- Lies in a sewn pocket at each side of an exoskeleton's waist belt, and keeps the hip drive from turning on the wearer.
- Load: 12 N m about the hip axis, either way, passed to a tightened waist band about 122 mm above it.
- Datum: hip axis; x forward, y up.
- Drive side: two M4 screws with 8 mm spacers at (−34.0, 8.5) and (−2.4, 34.9).
- The belt's flat side runs from x −41.4 to 24.6; its top edge is at y 163.
- A small waist draws the upper end up to 25 mm inward. It must spring back for the next wearer.
- Cloth on one side and foam on the other must not be cut. Sweat.
- Low mass; 4,000 a year, the same piece left and right.

The plate has to be stiff in its own plane and springy across it. A sheet of G10 glass-epoxy, 1.52 mm thick, does both. I estimate 186 MPa when its top is drawn in 25 mm, about half its strength, still to be tested. Aluminium is some three times as stiff; at the same bend it would yield and stay bent.

The screws are 41 mm apart, so each takes 12 / 0.041 = 290 N. That is 290 / (4 × 1.52) = 48 MPa in bearing.

The outline is 60 mm wide and reaches from just above the hip axis to y 140, past the middle of the band. Four windows turn it into a truss and save weight. Their corners have 5 mm radii, because sharp ones would start cracks in a plate that bends at every hire.

It is routed from sheet, then tumbled so that its edges spare the cloth.

CAD program (CadQuery, mm):

```python
"""Wing stiffener. Flat, x forward and y up from the hip axis. A seam round it makes its pocket between belt and lining."""

from math import cos, radians, sin
import cadquery as cq


def sind(angle):
    return sin(radians(angle))


def cosd(angle):
    return cos(radians(angle))


def polar(radius, angle):
    return radius * cosd(angle), radius * sind(angle)


FLEXION, EXTENSION = 110, 30
CLOCK = 90 + (FLEXION - EXTENSION) / 2   # the drive's x axis points away from the middle of the swing
WING = ((-41, -6, 6.5), (8, 35, 12), (20, 140, 10), (-20, 140, 10), (-41, 45, 40))
WING_T = 1.52
WING_WINDOW_R = 5
WING_WINDOWS = (((-34, 19), (-9, 40), (-34, 54)), ((2, 43), (7, 82), (-27, 59)), ((-30, 66), (2, 87), (-20, 108)), ((8, 91), (13, 133), (-14, 133), (-18, 116)))
WING_R = 35
WING_ANGLES = (36, -36)
WING_SCREWS = [polar(WING_R, CLOCK + angle) for angle in WING_ANGLES]
CLEARANCE = {2.5: 2.9, 3: 3.4, 4: 4.5}


def rounded_outline(*corners):
    """A polygon; a third number is the radius at that corner."""
    points = [corner[:2] for corner in corners]
    outline = cq.Sketch().polygon(points + points[:1])
    for x, y, radius in (corner for corner in corners if len(corner) == 3):
        outline = outline.reset().vertices(cq.selectors.NearestToPointSelector((x, y, 0))).fillet(radius)
    return outline.reset()


stiffener = cq.Workplane("XY").placeSketch(rounded_outline(*WING)).extrude(WING_T)
for window in WING_WINDOWS:
    outline = rounded_outline(*[(*corner, WING_WINDOW_R) for corner in window])
    stiffener = stiffener.cut(cq.Workplane("XY").placeSketch(outline).extrude(WING_T))
stiffener = stiffener.cut(
    cq.Workplane("XY").pushPoints(WING_SCREWS).circle(CLEARANCE[4] / 2).extrude(WING_T)
)

result = stiffener
```
